Design the bearing housing for a mower's driven rear wheel.

All distances run outward along the axle from the outer face of a 4 mm steel mounting plate.
- The plate has a 32.2 mm hole. Four self-sealing M4 screws, with an O-ring in each head, come from outside on a 43 mm circle, through the housing and the plate into the gearmotor.
- Two bearings, 12 × 28 × 8, sit on the axle at 0 to 8 and 15 to 23.
- A shaft seal, 15 × 28 × 6, goes outside them.
- An O-ring, 50 mm inside and 1.5 thick, seals against the plate.
- The wheel's hub begins at 31.6. The rim round the housing has a 61 mm bore.

The wheel puts 83 N on the axle at 45.6 mm, and 67 N of side force at 155 mm radius. Mud, hose water. We build 3,000 a year.

The bearing centres are only 15 mm apart, so the wheel's 12.6 N m at the outer bearing becomes about 0.9 kN there. The seats must therefore be true and stiff, and I turn the housing from 6061-T6 bar.

The bores are 27.99 mm, a light press on the bearings. A 25 mm shoulder from 8 to 15 separates them, so each seat is bored from its own end. The outer bore runs on to 30 and takes the seal at its mouth, leaving 1.6 mm to the wheel's hub.

A 32 mm spigot reaches 3.8 mm into the plate and centres the housing. The flange is 54 mm across and ends at 8. Its rim is stepped back by 1.15 mm outside 50 mm diameter, which squeezes the O-ring by 23% while metal still meets metal inside it. The screw holes lie inside that ring, so the screws' own O-rings must keep water out of them. The nose is 35 mm across: 3.5 mm of wall, and just room for the four screw heads beside it.

The part in CadQuery (millimetres):

```python
"""Axle housing."""

import math
import cadquery as cq

O_GAP = 1.15
O_SEAT = 50
CLEAR = {3: 3.4, 4: 4.5, 5: 5.5, 6: 6.6}


def polar(r, angle):
    return r * math.cos(math.radians(angle)), r * math.sin(math.radians(angle))


def ring_of(r, count, first=0):
    return [polar(r, first + 360 * k / count) for k in range(count)]


PLATE_T = 4
MOTOR_SCREWS = ring_of(21.5, 4, 45)
HOUSING_D, HOUSING_FLANGE, HOUSING_NOSE, HOUSING_L, HOUSING_PILOT = 54, 8, 35, 30, 32
OUTER_BEARING = 15
BEARING_SEAT = 27.99
BEARING_SHOULDER = 25

HOUSING_SECTION = [
    (BEARING_SEAT / 2, 0.2 - PLATE_T),
    (HOUSING_PILOT / 2, 0.2 - PLATE_T),
    (HOUSING_PILOT / 2, 0),
    (O_SEAT / 2, 0),
    (O_SEAT / 2, O_GAP),
    (HOUSING_D / 2, O_GAP),
    (HOUSING_D / 2, HOUSING_FLANGE),
    (HOUSING_NOSE / 2, HOUSING_FLANGE),
    (HOUSING_NOSE / 2, HOUSING_L),
    (BEARING_SEAT / 2, HOUSING_L),
    (BEARING_SEAT / 2, OUTER_BEARING),
    (BEARING_SHOULDER / 2, OUTER_BEARING),
    (BEARING_SHOULDER / 2, 8),
    (BEARING_SEAT / 2, 8),
]

housing = (
    cq.Workplane("XZ")
    .polyline(HOUSING_SECTION)
    .close()
    .revolve(360, (0, 0, 0), (0, 1, 0))
)

# O-ring seat and underside of the flange
housing = housing.edges(cq.selectors.RadiusNthSelector(-2)).edges("<Z").chamfer(0.2)
housing = housing.edges(cq.selectors.RadiusNthSelector(-1)).edges("<Z").chamfer(0.2)

# top of the flange, bearing shoulder and both ends
housing = housing.edges(cq.selectors.RadiusNthSelector(-1)).edges(">Z").chamfer(0.5)
housing = housing.edges(cq.selectors.RadiusNthSelector(0)).chamfer(0.5)
housing = housing.faces("<Z or >Z").edges().chamfer(0.5)

# motor screws
housing = (
    housing.copyWorkplane(cq.Workplane("XY", origin=(0, 0, HOUSING_FLANGE)))
    .pushPoints(MOTOR_SCREWS)
    .hole(CLEAR[4])
)

result = housing
```
